The inner half of a toy's left front leg, which clicks round when a child forces it. Origin: shoulder axis at the leg's seam; X to the rear, Y up, Z outward.
- Hub: a round journal of 8.8 mm, up to Z -2.5.
- Clutch disc: 18.2 mm across, its face at -2.4, with 12 radial ridges 0.65 mm high, flanks at 45°, from 6.4 to 9 mm radius. With the leg standing as drawn, one ridge lies 29.25° from X toward Y. A 20 N spring draws the leg against it. Steps of 15°; the leg lifts 0.6 mm toward the torso.
- Torso: a flat at -5.5 round the shoulder.
- Outer half: same outline at the seam. It has 3.8 mm bosses for 2 mm screws at (5.3, 11.3) and (-14.3, -30.2), ending at -0.7, and at (-29, -55), ending at -5.2.
- Roller on the last boss: 19 mm across, 3.4 wide, with a 10 mm ratchet out to -4.3.
- White, smooth; 100,000 a year.

Round the shoulder the skin is flat at -4.6. That leaves 0.9 mm to the torso, and still 0.3 when the leg lifts to click. Lower down it may bulge inward, so the paw gets its full round shape.

Steps of 15° need 24 notches. They are moulded straight into a solid ring 2.1 mm thick, so 1.5 mm remains under each notch, the same as the wall elsewhere. The 9.0 mm hole in its middle turns on the hub.

Three screw wells open on this side, so none of them shows from outside. Each seats the boss that faces it 0.7 mm deep, which lines up the halves before a screw goes in. In the paw the well's tube ends at -4.5, so it also keeps the roller in place with 0.2 mm of play. A slot 19.8 mm across clears the roller.

Moulded ABS gives the white finish, and tough walls at 1.5 mm.

The part in CadQuery (millimetres):

```python
"""Left front leg inner."""

from math import atan, atan2, cos, degrees, exp, hypot, log, radians, sin, tan
import cadquery as cq

THIN_WALL = 1.5  # legs and tail
DRAFT = 0.6  # degrees, on bosses, ribs and wells
SKIN_DRAFT = 0.026  # 1.5 degrees, on the skins at their seams
PLAY = 0.2
FAR = 200
SMALL_SCREW = 2
WELL_FLOOR = 2.2  # from a seam to the head of its screw
SPIGOT = 0.7  # a boss enters the well that faces it
SHOULDER = cq.Vector(3, 64.5)
PAD = 30  # flats under the legs, from the middle
HUB_BORE = 9.2
LEG_TRACK = 35.5  # from the middle to a leg's seam
LEG_GAP = 0.9
LEGS = [
    (-4, -5.5, 16.5, 22.5, 12.5, 15, -22),  # shoulder
    (-13, -27.5, 9.5, 20, 8.5, 8, -24),  # shank
    (-23.5, -49, 10.5, 13.5, 12.5, 14, 11),  # heel
    (-35.5, -52.5, 7, 9, 11, 13, -8),  # toe
]
LEG_SPINES = [(-1, 1), (-12, -26), (-25, -50)]
THIGH_SCREW = (5.3, 11.3)  # the clutch's spring presses between it and the next
SHANK_SCREW = (-14.3, -30.2)
PAW_SCREW = (-29, -55)  # its boss is the roller's axle
ROLLER_D, ROLLER_WIDTH = 19, 3.4  # only its rim stands out of the sole
RATCHET_WIDTH = 2.6
CLICKS, CLICK_R, CLICK_DEPTH = 24, (6.4, 9), 0.6  # notches of a leg's clutch
WALK = cq.Vector(23, 75.7)


def bearing(start, end):
    return degrees(atan2(end.y - start.y, end.x - start.x))


def oval(x, y, depth, half_x, half_y, tilt, fullness):
    """About how far a point lies outside a tilted oval mass; depth is a share of the mass's own."""
    c, s = cos(radians(tilt)), sin(radians(tilt))
    shares = ((x * c + y * s) / half_x, (y * c - x * s) / half_y, depth)
    return (sum(abs(v) ** fullness for v in shares) ** (1 / fullness) - 1) * min(half_x, half_y)


def blend(distances, fillet):
    """Masses that flow into each other, as clay does."""
    least = min(distances)
    return least - fillet * log(sum(exp((least - d) / fillet) for d in distances))


def pare(distance, cut, fillet):
    """A mass that is pared down to another, with a round edge."""
    return -blend((-distance, -cut), fillet)


def touch(form, origin, way, inset=0):
    """Where a ray from within comes to lie inset under the form's skin."""
    (x, y, z), (a, b, c) = origin.toTuple(), way.normalized().toTuple()

    def outside(t):
        p, q, r, e = x + a * t, y + b * t, z + c * t, 0.05
        level = form(p, q, r)
        if not inset or level < -4 * abs(inset) - 1:
            return level
        return level * e / hypot(form(p + e, q, r) - level, form(p, q + e, r) - level, form(p, q, r + e) - level) + inset

    near, far = 0, 2
    while outside(far) < 0:
        near, far = far, far + 2
    for _ in range(10):
        mid = (near + far) / 2
        near, far = (mid, far) if outside(mid) < 0 else (near, mid)
    return cq.Vector(x + a * far, y + b * far, z + c * far)


def surface(sections):
    """A loft through open sections, each a spline through its points."""
    wires = [
        cq.Wire.assembleEdges([cq.Edge.makeSpline(points, parameters=list(range(len(points))))])
        for points in sections
    ]
    return cq.Solid.makeLoft(wires).Faces()[0]


def fan(across, along, plane, stretch=(1, 1, 1)):
    """A direction on a dome over the plane; across or along at 1 is level with it."""
    shares = (2 * along, 2 * across, 1 - across**2 - along**2)
    axes = (plane.xDir, plane.yDir, plane.zDir)
    return sum((axis * (share * size) for axis, share, size in zip(axes, shares, stretch)), cq.Vector())


def long_skin(form, spine, side, inset, stations=22, steps=13, reach=1.45):
    """One side of a long form, lofted through lines along its spine and domed at both ends."""
    line = cq.Edge.makeSpline([cq.Vector(*p) for p in spine])
    spread = [tan(atan(reach) * k / steps) for k in range(-steps, steps + 1)]
    rows = [(0, t) for t in spread[:steps]] + [(k / stations, 0) for k in range(stations + 1)] + [(1, t) for t in spread[steps + 1 :]]
    sections = []
    for at, along in rows:
        plane = cq.Plane(line.positionAt(at), line.tangentAt(at), (0, 0, side))
        ways = (plane.xDir * (1 if along > 0 else -1), plane.yDir, plane.yDir * -1, plane.zDir)
        end, left, right, depth = ((touch(form, plane.origin, way) - plane.origin).Length for way in ways)
        sections.append([touch(form, plane.origin, fan(across, along, plane, (end, (left + right) / 2, depth)), inset) for across in spread])
    return surface([list(points) for points in zip(*sections)])


def under(skin, block):
    """What a skin cuts out of a block."""
    return sorted(block.split(skin).Solids(), key=lambda solid: solid.Volume())[-2]


def post(at, d, z0, z1, draft=DRAFT):
    """A round post along Z that is d across at z0 and widens toward z1."""
    length = abs(z1 - z0)
    base, way = cq.Vector(*at, z0), cq.Vector(0, 0, z1 - z0)
    if not draft:
        return cq.Solid.makeCylinder(d / 2, length, base, way)
    return cq.Solid.makeCone(d / 2, d / 2 + length * tan(radians(draft)), length, base, way)


def boss_d(screw):
    return 1.9 * screw


def well_d(screw):
    return 1.9 * screw + 0.3


def well_tube(at, screw, seam, side, wall=1.2):
    """The tube round a screw well, from the seam outward."""
    return post(at, well_d(screw) + 2 * wall, seam, seam + side * 60)


def well(at, screw, seam, side):
    """A screw well from outside: its bore, the hole in its floor, and the seat for the boss that faces it."""
    floor = seam + side * WELL_FLOOR
    return (
        cq.Workplane(obj=post(at, well_d(screw), floor, floor + side * 60))
        .union(cq.Workplane(obj=post(at, screw + 0.25, seam, floor, 0)))
        .union(cq.Workplane(obj=post(at, boss_d(screw) + PLAY, seam + side * SPIGOT, seam - side, 0)))
    )


LEG_FLAT = LEG_TRACK - PAD - LEG_GAP  # from a leg's seam to its flat inner face
FRONT_LEVER_ANGLE = bearing(SHOULDER, WALK)
RATCHET_END = ROLLER_WIDTH / 2 + RATCHET_WIDTH
CLICK_SEAT = -LEG_FLAT + THIN_WALL + CLICK_DEPTH  # the notched face in a leg's inner shell
CLUTCH_FACE = CLICK_SEAT + 0.1


def leg_form(x, y, z):
    masses = [oval(x - cx, y - cy, z / inward, rx, ry, tilt, 2.2) for cx, cy, rx, ry, _, inward, tilt in LEGS]
    leg = blend(masses, 3) - SKIN_DRAFT * z
    return pare(leg, hypot(z, 1) - hypot(LEG_FLAT, 1) - 0.018 * max(hypot(x, y) - 23, 0) ** 2, 1.2)


def leg_body(inset=0, past=0):
    """The inner half of a left leg, as one solid."""
    block = cq.Workplane(origin=(0, 0, -FAR)).box(2 * FAR, 2 * FAR, FAR + past, centered=(True, True, False))
    return cq.Workplane(obj=under(long_skin(leg_form, LEG_SPINES, -1, inset), block.val()))


# Each screw of a leg, and the level at which its boss meets its well
LEG_SCREWS = [(THIGH_SCREW, 0), (SHANK_SCREW, 0), (PAW_SCREW, -RATCHET_END - PLAY)]


def clicks(count, depth, spare=0, radii=CLICK_R):
    """Radial ridges with flanks of 45 degrees, which reach this deep into the notched face."""
    apex, start, end = CLICK_SEAT - CLICK_DEPTH - 0.1, radii[0] - spare, radii[1] + spare
    corners = [(side * (z - apex), z) for side, z in ((1, CLUTCH_FACE), (1, CLICK_SEAT - depth), (-1, CLICK_SEAT - depth), (-1, CLUTCH_FACE))]
    ridge = cq.Workplane("YZ").polyline(corners).close().extrude(end - start).val()
    return (
        cq.Workplane()
        .polarArray(start, FRONT_LEVER_ANGLE, 360, count)
        .eachpoint(lambda place: ridge.moved(place), True)
    )


def make_inner_leg():
    """It turns on the hub; the clutch's spring draws its notches against the clutch."""
    room = leg_body(THIN_WALL, 0.5)
    for at, level in LEG_SCREWS:
        room = room.cut(cq.Workplane(obj=well_tube(at, SMALL_SCREW, level or 1, -1, 1)))
    room = room.cut(cq.Workplane(obj=post((0, 0), 2 * CLICK_R[1] + 1.2, CLICK_SEAT, -10)))

    roller_slot = post(PAW_SCREW, ROLLER_D + 0.8, -(ROLLER_WIDTH / 2 + PLAY), 1, 0)
    shell = (
        leg_body()
        .cut(room)
        .cut(cq.Workplane(obj=roller_slot))
        .cut(cq.Workplane(obj=post((0, 0), HUB_BORE - PLAY, CLICK_SEAT + 1, -10)))
        .cut(clicks(CLICKS, CLICK_DEPTH, 0.2))
    )
    for at, level in LEG_SCREWS:
        shell = shell.cut(well(at, SMALL_SCREW, level, -1))
    return shell


result = make_inner_leg()
```
